A swinging boom for a lamp and its cable stands beside the carriage of a welding machine, and needs an arm to stand on. The arm is welded to an upright 12 mm steel plate, on an ear 72 mm high, and carries a round flange of 120 mm whose centre lies 170 mm out from the plate. Post and boom weigh about 15 kg; with the boom swung out they bring 75 N m at the flange, and someone may pull the post with 200 N at 0.75 m above it. The boom must not sway noticeably. One is needed for each of 20 machines a year.

Weight, outreach and a pull can add up at the plate: 150 N × 0.17 m + 75 N m + 200 N × 0.75 m = 250 N m. The boom can swing to any side, so this may come as bending or as twist. A closed section resists both.

A square tube of 60 × 60 × 4 mm in S235 has a section modulus of 14.5 cm³ with its rounded corners. The stress is 250 N m / 14.5 cm³ = 17 MPa, so the arm hardly moves. The size follows from the ear: 60 mm leaves 6 mm above and below for the weld.

The tube is 200 mm long, so it runs 30 mm past the flange's centre and supports the flange on both sides of its centre. Its flat top gives the flange a level seat for welding. Both ends are sawn square and there are no holes. It is painted with the carriage.

The model, in build123d:

```python
"""Outrigger, drawn standing: its end at the plate is z = 0, and Z runs outward from there."""

from build123d import *

CARRIAGE_X = (-1460, -830)
BOOM_AT = (-660, 500)
BOOM_TUBE = 60
OUTRIGGER_WALL = 4
CUT = Mode.SUBTRACT


def span(ends):
    return ends[1] - ends[0]


def about(width, centre=0):
    return centre - width / 2, centre + width / 2


def outline(*points):
    """A closed outline; a third number rounds that corner."""
    with BuildSketch() as sketch:
        Polygon(*[p[:2] for p in points], align=None)
        for p in points:
            if len(p) == 3:
                fillet(sketch.vertices().sort_by_distance((p[0], p[1], 0))[0], p[2])
    return sketch.sketch


def oblong(xs, ys, r=0):
    return outline(*[(x, y, r) if r else (x, y) for x, y in ((xs[0], ys[0]), (xs[1], ys[0]), (xs[1], ys[1]), (xs[0], ys[1]))])


def block(xs, ys, zs, r=0, mode=Mode.ADD):
    extrude(Plane.XY.offset(zs[0]) * oblong(xs, ys, r), span(zs), mode=mode)


def box_tube(w, h, wall, length):
    """A hollow section along Z, from z = 0."""
    block(about(w), about(h), (0, length), 2 * wall)
    block(about(w - 2 * wall), about(h - 2 * wall), (0, length), wall, CUT)


w = BOOM_TUBE
h = BOOM_TUBE
wall = OUTRIGGER_WALL
length = BOOM_AT[0] + BOOM_TUBE / 2 - CARRIAGE_X[1]

with BuildPart() as p:
    box_tube(w, h, wall, length)

result = p.part
```
